A robot's elbow joins two drives at right angles. Datum: elbow axis (y), x toward the wrist, z up; mm.

- Elbow reducer enters from -y: flange 170 seats at y -28, twelve M6 on 156; body 142 reaches y 2. The arm's hub, 180 across, turns at y -58; outside the hub, the arm lies at y -74 and beyond.
- Elbow motor, from +y: face at y 25, pilot 95, four M8 on 115.
- Forearm drive, axis at z 100, bolts on at x 272: M6 at y ±52, z 30 and 139; 6 mm dowels at y ±54, z 54. Its body, 102 across with a 68 mm lobe below, reaches back to x 216; its motor, 60 square at z 46, to x 94.
- Cable connector through the +y side at x 185, z 92: opening 84 x 64, cover 116 x 96 on a face at y 70, with four M4 at 98 x 78.
- Four M6 for valves on top.
- The elbow reducer runs in grease: O-rings of 2 mm cord under its flange and the motor's face, and an M10 drain.
- A gauge finds the elbow's zero by a 4 mm hole in the -x side, at y -20, z 0.
- Peak moment 1,250 N m. Every kilogram loads the shoulder.
- 200 yearly.

Weight counts here and the shape is hollow in two directions, so I cast it in A356 and have it heat-treated to T6. At 200 a year sand moulds with two cores are enough: one core forms the box, held at its mouth and at the connector opening, the other the elbow drive's room.

The drive sits in a barrel 184 mm across. The reducer seats on a step inside it, and the motor on a wall 21 mm thick behind the reducer. Round the reducer's flange the rim is only about 4 mm, since it just shields.

The forearm drive slides into a box about 136 x 160 with walls of 7 to 8 mm. Even the full 1,250 N m bends that section with only about 7 MPa, so castability sets the wall.

Draft runs from a parting at y 0. Seats, mouth and connector pad carry stock and are milled from three sides. A shallow hollow lies beside the hub, and thins the box's wall there to between 4 and 5 mm, which sand-cast A356 still fills over so small a patch.

The model, in build123d:

```python
"""Elbow housing."""

import math
from bisect import bisect
from collections import namedtuple
from functools import cache
from itertools import accumulate
from build123d import *

X, Y, Z, ORIGIN = Vector(1, 0, 0), Vector(0, 1, 0), Vector(0, 0, 1), Vector(0, 0, 0)
CUT = Mode.SUBTRACT
FIT, LEAD, DRAFT, STOCK = 0.04, 0.5, 1.5, 3  # play of a pilot, lead-in chamfer, draft and machining stock of castings
PITCH = {3: 0.5, 4: 0.7, 5: 0.8, 6: 1, 8: 1.25, 10: 1.5, 12: 1.75}
TAP_DRILL = {3: 2.5, 4: 3.3, 5: 4.2, 6: 5, 8: 6.8, 10: 8.5, 12: 10.2}
DRILL_POINT, JIG_DRILL_POINT = 140, 118
MASTER_HOLE, MASTER_DEPTH = 4, 5  # one on each side of every joint; a two-pin gauge enters both at the joint's zero
ELBOW_RISE = 100
Servo = namedtuple("Servo", "square circle screw pilot shaft reach key end_screw flange stator brake encoder")
MIDDLE_SERVO = Servo(100, 115, 8, 95, 19, 40, 6, 6, 10, 96, 34, 23)
Cycloid = namedtuple("Cycloid", "flange circle screw case carrier out_circle out_screw flange_at flange_thick length")
SMALL_CYCLOID = Cycloid(170, 156, 6, 142, 112, 68, 10, 18, 16, 64)
CASE_SCREWS = 12
O_DEPTH = 1.55
O_WIDTH = 2.7
MOTOR_WALL, MOTOR_THREAD, GREASE_PLUG, GREASE_THREAD = 21, 14, 10, 14  # the motors' threads end short of the grease
J3_FACE = -62
J3_RIM = -55
J3_SHROUD_Y = 56
J3_SHROUD = 148
ELBOW_D = 184
J3_MOTOR_Y = J3_FACE + SMALL_CYCLOID.length + 2 + MOTOR_WALL
ELBOW_MOUTH = 272
ELBOW_ROWS = [(-50, -58, 20, -42, 42, 3), (0, -110, 44, -49, 49, 3.4), (68, -155, 26, -53, 53, 3.8), (125, -162, 2, -66, 66, 4), (220, -161, -2, -68, 68, 4), (278, -161, -2, -68, 68, 4)]
ELBOW_ROOM_ROWS = [(30, -120, -60, -38, 38, 3), (72, -146, -10, -45, 45, 3.6), (128, -155, -7, -58, 58, 3.8), (220, -154, -9, -61, 61, 3.8), (248, -154, -9, -61, 61, 3.8)]
ELBOW_SCREWS, NOSE_DOWELS = [(y, z) for y in (-52, 52) for z in (-70, 39)], [(-54, -46), (54, -46)]  # from the forearm drive's axis
HATCH_AT = (185, 92)
HATCH_Y = 70
HATCH = (116, 96)
HATCH_OPENING = (84, 64)
EQUIPMENT_HOLES = [Vector(x, y, z) for x, z in ((85, 157), (150, 161)) for y in (-16, 16)]  # M6, plugged, for the user's valves
ELBOW_DENT = (Vector(50, -60, 98), Vector(104, -69, 44), 24)  # both ends and the width of the hollow beside the hub
J4_MODULE, J4_GEAR_TEETH, J4_PINION_TEETH = 1.5, 36, 36
J4_DROP = J4_MODULE * (J4_GEAR_TEETH + J4_PINION_TEETH) / 2
J4_CASE_D = 102
J4_LOBE = 68
FLANGE_DOWEL = 6


def facing(point, way):
    """The plane through a point that looks along way."""
    return Plane(point, x_dir=Y if abs(way.X) > 0.9 else X - way * way.X, z_dir=way)


def ring(centre, way, d, count, start=0):
    """Points on a bolt circle."""
    return [facing(centre, way).from_local_coords(Vector(d / 2, 0, 0).rotate(Axis.Z, start + 360 * k / count)) for k in range(count)]


def corners(centre, way, a, b):
    return [facing(centre, way).from_local_coords((i * a / 2, j * b / 2)) for i in (-1, 1) for j in (-1, 1)]


def moved(points, by):
    return [p + by for p in points]


def spun(outline):
    """A solid of revolution about Z through (diameter, z); a third number is the radius of the arc that ends there."""
    with BuildPart() as solid:
        with BuildSketch(Plane.XZ):
            with BuildLine():
                for a, b in zip(outline, [*outline[1:], outline[0]]):
                    if len(b) > 2:
                        RadiusArc((a[0] / 2, a[1]), (b[0] / 2, b[1]), b[2])
                    else:
                        Line((a[0] / 2, a[1]), (b[0] / 2, b[1]))
            make_face()
        revolve(axis=Axis.Z)
    return solid.part


def turned(outline, points=(ORIGIN,), way=Z, mode=Mode.ADD):
    solid = spun(outline)
    add([facing(p, way) * solid for p in points], mode=mode)


def drum(d, start, end, points=(ORIGIN,), way=Z, bore=0, mode=Mode.ADD):
    turned([(bore, start), (d, start), (d, end), (bore, end)], points, way, mode)


def holes(points, way, d, depth):
    """Plain holes from mouths that look along way."""
    drum(d, -depth, 0, points, way, mode=CUT)


def seat(points, way, d, depth):
    """A bore with a lead-in."""
    turned([(0, 0), (d + 2 * LEAD, 0), (d, -LEAD), (d, -depth), (0, -depth)], points, way, CUT)


def tip(d, point=DRILL_POINT):
    return d / 2 / math.tan(math.radians(point / 2))


def tapped(points, way, size, depth):
    """Blind threads, drilled three pitches deeper."""
    d, end = TAP_DRILL[size], depth + 3 * PITCH[size]
    turned([(0, 0), (size, 0), (size, -depth), (d, -depth), (d, -end), (0, -end - tip(d))], points, way, CUT)


def reamed(points, way, d, depth):
    """Blind dowel holes; the drill goes 1 deeper."""
    drill = d - 0.2
    turned([(0, 0), (d, 0), (d, -depth), (drill, -depth), (drill, -depth - 1), (0, -depth - 1 - tip(drill))], points, way, CUT)


def master_holes(*places):
    """Mastering holes; a place is a mouth and the way that it looks."""
    for mouth, way in places:
        turned([(0, 3), (MASTER_HOLE, 3), (MASTER_HOLE, -MASTER_DEPTH), (0, -MASTER_DEPTH - tip(MASTER_HOLE, JIG_DRILL_POINT))], [mouth], way, CUT)


def pad(centre, way, size, thick, corner=0, taper=0, mode=Mode.ADD):
    """A rectangle on a face, drawn along way."""
    with BuildSketch(facing(centre, way)) as outline:
        RectangleRounded(*size[:2], corner) if corner else Rectangle(*size[:2])
    extrude(outline.sketch, thick, dir=way, taper=taper, mode=mode)


def prism(plane, points, thick, mode=Mode.ADD):
    with BuildSketch(plane) as outline:
        Polygon(*points, align=None)
    extrude(outline.sketch, thick, dir=plane.z_dir, mode=mode)


def trim(point, way):
    """Faces off all that lies beyond a plane."""
    pad(point, way, (900, 900), 300, mode=CUT)


def roof(point, way, pull, reach=200):
    """Takes off what lies beyond two faces that lean back from the parting by the draft."""
    plane, fall = Plane(point, x_dir=pull, z_dir=pull.cross(way)).offset(-reach), reach * math.tan(math.radians(DRAFT))
    prism(plane, [(-reach, -fall), (0, 0), (reach, -fall), (reach, 60), (-reach, 60)], 2 * reach, CUT)


def scoop(start, end, wide):
    """A shallow hollow, cut by a spindle that lies between two points above the skin."""
    span = (end - start).length
    turned([(0, 0), (wide, 15), (wide, span - 15), (0, span)], [start], (end - start).normalized(), CUT)


def section(x, y0, y1, z0, z1, n, mid, slope):
    """The outline across X at x: y0 to y1 wide at height mid, z0 to z1 high. n: 2 an ellipse, 6 nearly square. Both halves lean in from mid by slope, the draft."""
    y, half, edges = (y0 + y1) / 2, (y1 - y0) / 2, []
    for high in (z1 - mid, z0 - mid):
        lean = min(slope * abs(high), 0.6 * half)
        turns = [k * math.pi / 400 for k in range(401)]
        rise = [abs(math.sin(t)) ** (2 / n) if 0 < k < 400 else 0 for k, t in enumerate(turns)]
        fine = [Vector(x, y + (half - lean * r) * math.copysign(abs(math.cos(t)) ** (2 / n), math.cos(t)), mid + high * r) for t, r in zip(turns, rise)]
        run = [0, *accumulate((b - a).length for a, b in zip(fine, fine[1:]))]
        spots = [(bisect(run, s := run[-1] * k / 12) - 1, s) for k in range(1, 12)]
        points = [fine[0], *(fine[i] + (fine[i + 1] - fine[i]) * ((s - run[i]) / (run[i + 1] - run[i])) for i, s in spots), fine[-1]]
        ways = [Vector(0, -lean, way * high).normalized() * (run[-1] / 12) for way in (1, -1)]
        edges.append(Edge.make_spline(points, ways, parameters=list(range(13)), scale=False))
    return Wire(edges)


def rounded(row, depth, how):
    """Rows that close an end over depth: a "dome", a barrel about "y", or "flat" with an edge of that radius."""
    x, y0, y1, z0, z1, n, mid = row
    y, out = (y0 + y1) / 2, []
    for f in (0.12, 0.2, 0.3, 0.4, 0.5, 0.6, 0.7, 0.8, 0.87, 0.93, 0.97, 0.99, 1):
        fy, fz = {"dome": (f, f), "y": (1, f), "flat": (1, 1)}[how]
        edge = abs(depth) * (1 - f) * (how == "flat")
        out.append((x + depth * (1 - math.sqrt(1 - f * f)), y + (y0 - y) * fy + edge, y + (y1 - y) * fy - edge, mid + (z0 - mid) * fz + edge, mid + (z1 - mid) * fz - edge, n, mid))
    return out


def even(rows):
    """Rows at even steps, on curves that pass through the given ones and never overshoot them."""
    steps = [math.hypot(b[0] - a[0], max(abs(v - u) for u, v in zip(a[1:5], b[1:5]))) for a, b in zip(rows, rows[1:])]
    rates = [[(v - u) / h for u, v in zip(a, b)] for a, b, h in zip(rows, rows[1:], steps)]
    slopes = [rates[0], *([2 * p * q / (p + q) if p * q > 0 else 0 for p, q in zip(a, b)] for a, b in zip(rates, rates[1:])), rates[-1]]
    out, count = [], min(max(round(sum(steps) / 15), 16), 40)
    for i in range(count):
        s, k = i * sum(steps) / (count - 1), 0
        while k < len(steps) - 1 and s > steps[k]:
            s, k = s - steps[k], k + 1
        t, h = s / steps[k], steps[k]
        out.append([(1 + 2 * t) * (1 - t) ** 2 * a + t * (1 - t) ** 2 * h * p + t * t * (3 - 2 * t) * b + t * t * (t - 1) * h * q for a, b, p, q in zip(rows[k], rows[k + 1], slopes[k], slopes[k + 1])])
    return out


def body(rows, start=None, end=None, draft=DRAFT, at=Plane.XY):
    """A smooth solid along X through rows (x, y0, y1, z0, z1, n), parted at z = 0. start, end: (depth, how) rounds that end."""
    rows = [(*r, 0) for r in rows]
    if start:
        rows = rounded(rows[0], *start) + rows[1:]
    if end:
        rows = rows[:-1] + rounded(rows[-1], -end[0], end[1])[::-1]
    rows = even(rows)
    near = [(rows[max(k - 1, 0)], rows[min(k + 1, len(rows) - 1)]) for k in range(len(rows))]
    steep = [min(math.hypot(1, max(abs(b[1] - a[1]), abs(b[2] - a[2])) / (b[0] - a[0])), 4) for a, b in near]
    return Solid.make_loft([at * section(*r, math.tan(math.radians(draft)) * s) for r, s in zip(rows, steep)])


def servo_holes(servo, centre=ORIGIN, way=Z):
    return ring(centre, way, servo.circle, 4, 45)


def case_holes(gear, centre, way):
    return ring(centre, way, gear.circle, CASE_SCREWS, 15)


def sealed_seat(mouth, way, d, depth):
    """A pilot bore with an O-ring's recess round its mouth."""
    holes([mouth], way, d + 2 * O_WIDTH, O_DEPTH)
    seat([mouth - way * O_DEPTH], way, d, depth - O_DEPTH)


def drain(mouth, way, depth, size=GREASE_PLUG, thread=GREASE_THREAD):
    """A tapped hole from the drill jig; here the plugged one that breaks into the reducer's room and lets the old grease out."""
    d = TAP_DRILL[size]
    turned([(0, 0), (size, 0), (size, -thread), (d, -thread), (d, -depth), (0, -depth - tip(d, JIG_DRILL_POINT))], [mouth], way, CUT)


def gear_room(gear, servo, face, rim):
    """The core for a reducer's and its motor's seats; face is the middle of the output face, and rim the y of the housing's rim."""
    shelf, floor = gear.flange_at + gear.flange_thick - STOCK, gear.length + 2 - STOCK
    wide, bore, pilot, out = gear.flange + 4 - 2 * STOCK, gear.case - 2 * STOCK, servo.pilot - 2 * STOCK, rim - face.Y - 40
    turned([(0, out), (wide - 4, out), (wide, shelf), (bore, shelf), (bore, floor), (pilot, floor), (pilot, floor + 30), (0, floor + 30)], [face], Y)


def gear_seats(gear, servo, face, spot):
    """The machined seats of a reducer, and of its motor behind the wall."""
    shelf, motor = face + Y * (gear.flange_at + gear.flange_thick), face + Y * (gear.length + 2 + MOTOR_WALL)
    holes([shelf], Y, gear.flange + 4, 60)
    sealed_seat(shelf, -Y, gear.case + FIT, gear.length + 2 - gear.flange_at - gear.flange_thick)  # milled, so with more play than a bored pilot
    tapped(case_holes(gear, shelf, Y), -Y, gear.screw, 2 * gear.screw + 4)
    holes([motor], -Y, spot, 2 * STOCK)
    sealed_seat(motor, Y, servo.pilot, MOTOR_WALL)
    tapped(servo_holes(servo, motor, Y), Y, servo.screw, MOTOR_THREAD)


ON_EDGE = Plane(ORIGIN, x_dir=X, z_dir=Y)
J3_SPOT = 138
J4_LINE = Z * ELBOW_RISE
HATCH_CENTRE = Vector(HATCH_AT[0], HATCH_Y, HATCH_AT[1])
HATCH_SCREWS = corners(ORIGIN, Z, HATCH[0] - 18, HATCH[1] - 18)
ELBOW_MASTERS = [(Vector(1 - ELBOW_D / 2, -20, 0), -X)]
J3_DRAIN = (Vector(-ELBOW_D / 2, J3_MOTOR_Y - MOTOR_WALL, 0), -X, (ELBOW_D - SMALL_CYCLOID.case) / 2 + 3)


def j4_outline(plane, grow=0):
    """The forearm drive's body: round its reducer, with a lobe for its motor."""
    with BuildSketch() as outline:
        Circle(J4_CASE_D / 2 + grow)
        with Locations((0, -J4_DROP)):
            RectangleRounded(J4_LOBE + 2 * grow, J4_LOBE + 2 * grow, 8 + grow)
        fillet([v for v in outline.vertices() if abs(math.hypot(v.X, v.Y) - J4_CASE_D / 2 - grow) < 0.01 and v.Y < -1], 11 - grow)
    return plane * outline.sketch


@cache
def elbow_form():
    """As cast, parted at y = 0."""
    low, high = J3_RIM - STOCK, J3_SHROUD_Y
    with BuildPart() as form:
        add(body(ELBOW_ROWS, at=ON_EDGE))
        roof(X * (ELBOW_MOUTH + 4) + J4_LINE, X, Y)
        turned([(0, low), (ELBOW_D - 3, low), (ELBOW_D, 0), (ELBOW_D - 2.6, high - 8), (ELBOW_D - 18, high, -8), (0, high)], way=Y)
        pad(HATCH_CENTRE - Y * 16, Y, [size + 4 for size in HATCH], 16 + STOCK, 12, 5)
        scoop(*ELBOW_DENT)
    return form.part


@cache
def elbow_core():
    """The box's room, held at its mouth and at the hatch."""
    with BuildPart() as core:
        add(body(ELBOW_ROOM_ROWS, at=ON_EDGE))
        drum(ELBOW_D + 4, -80, 80, way=Y, mode=CUT)
        extrude(j4_outline(facing(J4_LINE + X * (ELBOW_ROOM_ROWS[-1][0] - 4), X), 1.5), 70, dir=X)
        pad(HATCH_CENTRE - Y * 30, Y, HATCH_OPENING, 60, 12)
    return core.part


def j3_core():
    with BuildPart() as core:
        gear_room(SMALL_CYCLOID, MIDDLE_SERVO, Y * J3_FACE, J3_RIM)
        turned([(0, J3_MOTOR_Y + STOCK), (J3_SHROUD, J3_MOTOR_Y + STOCK), (J3_SHROUD, J3_SHROUD_Y), (J3_SHROUD - 4, J3_SHROUD_Y + 35), (0, J3_SHROUD_Y + 35)], way=Y)
    return core.part


with BuildPart() as housing:
    add(elbow_form())
    add([elbow_core(), j3_core()], mode=CUT)
    holes([Y * J3_RIM], Y, ELBOW_D + 2, 12)
    gear_seats(SMALL_CYCLOID, MIDDLE_SERVO, Y * J3_FACE, J3_SPOT)
    drain(*J3_DRAIN)
    trim(X * ELBOW_MOUTH, X)
    tapped([J4_LINE + Vector(ELBOW_MOUTH, y, z) for y, z in ELBOW_SCREWS], X, 6, 14)
    reamed([J4_LINE + Vector(ELBOW_MOUTH, y, z) for y, z in NOSE_DOWELS], X, FLANGE_DOWEL, 10)
    holes(moved(EQUIPMENT_HOLES, Z * 3), Z, 6, 16)
    master_holes(*ELBOW_MASTERS)
    trim(HATCH_CENTRE, Y)
    holes([facing(HATCH_CENTRE, Y).from_local_coords(p) for p in HATCH_SCREWS], Y, 4, 9)
    holes([facing(HATCH_CENTRE, Y).from_local_coords(p) for p in HATCH_SCREWS], Y, TAP_DRILL[4], 32)

result = housing.part
```
